- Holds the rear castor of a 62 kg indoor robot above an opening in its floor plate.
- Datum: the castor's swivel axis, at the floor plate's top face.
- Castor: its flat top plate, 110 × 62 mm, lies 36 mm above datum, with four M5 screws from below at (±48, ±24).
- The wheels swing through a 65 mm radius, up to 31 mm above datum at full spring travel. The opening is 136 mm wide.
- Floor plate: M5 threads at (±88, ±15).
- A battery is slid out overhead. Nothing may stand higher than 45 mm.
- Load: up to 420 N upward from the wheels, 18 mm off the axis in any direction.
- Nuts can't be held from above once the robot is built.
- 150 a year.

The castor's top is 36 mm above the floor plate and the battery passes at 45, so the bridge has 9 mm for its own thickness and its nuts. A 3 mm sheet bent to a hat fits: its crown ends at 39 mm, and pressed-in nuts add 2. They also stay put when the castor is unscrewed from below.

The legs are 148 mm apart outside and 142 inside, which leaves 6 mm round the swinging wheels. The feet spread to 198 mm to take the floor screws.

With 420 N acting 18 mm off centre, one leg carries 262 N. At the nut holes, 24.5 mm from it, that bends the crown with 6.4 N m. On the 57 mm of sheet left beside the holes this is about 75 MPa, so mild steel is enough. The bridge is laser cut, bent and powder coated, since it sits close to a wet floor.

The part in build123d (millimetres):

```python
"""Rear bridge. Spans the rear castor, low enough for the battery to pass over it."""

from build123d import *

SIDES = (1, -1)  # right, left
CLEAR = {3: 3.4, 4: 4.5, 5: 5.5, 6: 6.6}  # clearance holes, ISO 273
CLINCH_SHANK = (6.4, 0.9)


def grid(x, y, centre=(0, 0)):
    """The four corners at +-x, +-y about a centre."""
    return [(centre[0] + i * x, centre[1] + j * y) for i in SIDES for j in SIDES]


FLOOR_Z = 34
FLOOR_T = 5
PLATE_T = 3
FLOOR_TOP = FLOOR_Z + FLOOR_T
CASTOR_H = 75
CASTOR_HOLES = grid(48, 24)
BRIDGE_SPAN, BRIDGE_W, BRIDGE_L, BRIDGE_HOLES = 148, 198, 70, grid(88, 15)  # over its legs, over its feet, along y, and the floor screws' places


def mirrored(side):
    """A whole outline from its right side."""
    return side + [(-x, y) for x, y in reversed(side)]


def rounded(corners):
    """A polygon whose corners (x, y, radius) are rounded."""
    with BuildSketch() as shape:
        with BuildLine():
            Polyline(*[c[:2] for c in corners], close=True)
        make_face()
        for x, y, radius in corners:
            if radius:
                fillet(shape.vertices().sort_by_distance((x, y, 0))[0], radius)
    return shape.sketch


def folded(line, t):
    """The side view of sheet t thick that follows a centre line, bent to an inside radius of t."""
    ways = [(Vector(b) - Vector(a)).normalized() for a, b in zip(line, line[1:])]
    left, right = [], []
    for point, a, b in zip(line, ways[:1] + ways, ways + ways[-1:]):
        across = Vector(-a.Y - b.Y, a.X + b.X) * (t / 2 / (1 + a.dot(b)))
        turn = a.cross(b).Z
        near, far = (0, 0) if abs(turn) < 1e-9 else (t, 2 * t) if turn > 0 else (2 * t, t)
        left.append((point[0] + across.X, point[1] + across.Y, near))
        right.append((point[0] - across.X, point[1] - across.Y, far))
    return rounded(left + right[::-1])


def hat(width, span, rise, t):
    """A hat section on z = 0: span over its legs, the crown's underside at rise."""
    return folded(mirrored([(width / 2, t / 2), (span / 2 - t / 2, t / 2), (span / 2 - t / 2, rise + t / 2)]), t)


with BuildPart() as bridge:
    with BuildSketch(Plane.XZ):
        add(hat(BRIDGE_W, BRIDGE_SPAN, CASTOR_H - FLOOR_TOP, PLATE_T))
    extrude(amount=BRIDGE_L / 2, both=True)
    fillet([e for e in bridge.edges().filter_by(Axis.Z) if abs(e.center().X) > BRIDGE_W / 2 - 1], 5)
    with Locations(*BRIDGE_HOLES):
        Hole(CLEAR[5] / 2)
    with Locations(*CASTOR_HOLES):
        Hole(CLINCH_SHANK[0] / 2)

result = bridge.part
```
